A cleated belt lifts plastic mouldings into an assembly machine. The roller at its top is driven, and this shaft carries and turns it. Positions are along the axis from the roller's middle.

- Roller: two end discs, 10 mm thick with 25.4 mm bores, centred at -138 and +138, joined to the shaft for good.
- Two bearings with 25 mm bores; their inner rings lie from 189 to 222 on either side and grip the shaft with set screws.
- The frame's side beams stand between roller and bearings, from 148 to 188 on either side; the shaft passes them in 28 mm holes.
- A hollow-shaft gearmotor, 25 mm bore, sits from +234 to +324. It weighs 10 kg, hangs on the shaft, and is kept from turning by an arm held 165 mm from the axis. Its key is 8 x 7 x 40 mm to DIN 6885, centred at +273, and sinks 4 mm into the shaft.
- Torque 40 N m, 64 at starting; 28 rpm, one direction.
- Belt pull on the roller up to 1,500 N.
- Dry indoor air. Ten machines a year, one shaft in each.

Bearings and gearmotor have 25 mm bores and the discs 25.4, so a plain bright bar of 25 mm would fit them all. Nothing needs a shoulder to keep its place, since the discs are welded on and the bearings' set screws hold the shaft in place. But the welds need a thicker middle, as the next sums show.

Each disc passes on 750 N, 67.5 mm from the bearing's middle: 51 N m, or 33 MPa in bending on a 25 mm bar. The gearmotor's weight and its arm's pull, 480 N at the same distance, add up to 21 MPa, and starting 21 MPa of shear. Together that is about 65 MPa, which S235 carries easily as a steady load. But the shaft turns, so its bending reverses 1,680 times an hour, and the weld round each disc stands only about 30 MPa either way for long. The belt brings 33 MPa there and the gearmotor up to 18 more, so a plain 25 mm bar could crack beside a disc. The shaft is therefore 35 mm thick from -146 to +146, which brings the 51 MPa at the welds down to 19. It steps down to 25 just short of the beams, with 2 mm radii. There the thin ends still bend at 47 MPa, and the step raises that about 1.8 times, to 85; turned S235 without a weld stands some 140 either way. The middle doesn't pass a 25.4 mm bore, so I ask the discs' designer to bore this roller's two discs 35.4. At the keyway I count only a 21 mm core, and 64 N m gives 35 MPa there.

The bar runs from -228 to +324, 552 mm long: 6 mm past one bearing, and flush with the gearmotor's sleeve at the other end. It is cut from 35 mm bright bar, and its ends are turned down to 25 h7. Both ends are faced and have 1 mm chamfers, so that bearings and gearmotor slide on. The keyway is milled 8 wide, 40 long and 4 deep, with closed round ends that keep the key from creeping along. Zinc plating follows once the roller is welded, with both ends masked from 185 outward: zinc adds up to 0.02 mm to the diameter, and a full-size end would then jam in the bearings and the gearmotor. In dry air, oil is enough for the bare ends.

The model, in OpenSCAD:

```openscad
// Head shaft.

$fn = 96;

SHAFT_D = 25;
// worm gearmotors on DIN 6885 keys
GEAR_OFF = 46;
GEAR_W = 78;
COLLAR_L = 12;
KEY = [8, 7, 40];
KEY_DEPTH = 4;
LIFT_W = 376;
// thicker under the discs' welds, and 2 mm short of the beams
MIDDLE_D = 35;
MIDDLE_END = 146;
STEP_R = 2;
EDGE = 1;

near = -LIFT_W / 2 - 40;
far = LIFT_W / 2 + GEAR_OFF + GEAR_W + COLLAR_L;

function arc(centre, r, from, to, steps = 24) =
    [for (i = [0:steps])
        let (a = from + (to - from) * i / steps)
        centre + r * [cos(a), sin(a)]];

module shaft() {
    r = SHAFT_D / 2;
    rotate_extrude()
        polygon(concat(
            [[0, near], [r - EDGE, near], [r, near + EDGE]],
            arc([r + STEP_R, -MIDDLE_END - STEP_R], STEP_R, 180, 90),
            [[MIDDLE_D / 2, -MIDDLE_END], [MIDDLE_D / 2, MIDDLE_END]],
            arc([r + STEP_R, MIDDLE_END + STEP_R], STEP_R, 270, 180),
            [[r, far - EDGE], [r - EDGE, far], [0, far]]
        ));
}

module keyway() {
    translate([SHAFT_D / 2 - KEY_DEPTH, 0, far - COLLAR_L - GEAR_W / 2])
        rotate([90, 0, 90])
            linear_extrude(KEY[1])
                hull()
                    for (side = [-1, 1])
                        translate([0, side * (KEY[2] - KEY[0]) / 2])
                            circle(d = KEY[0]);
}

difference() {
    shaft();
    keyway();
}
```
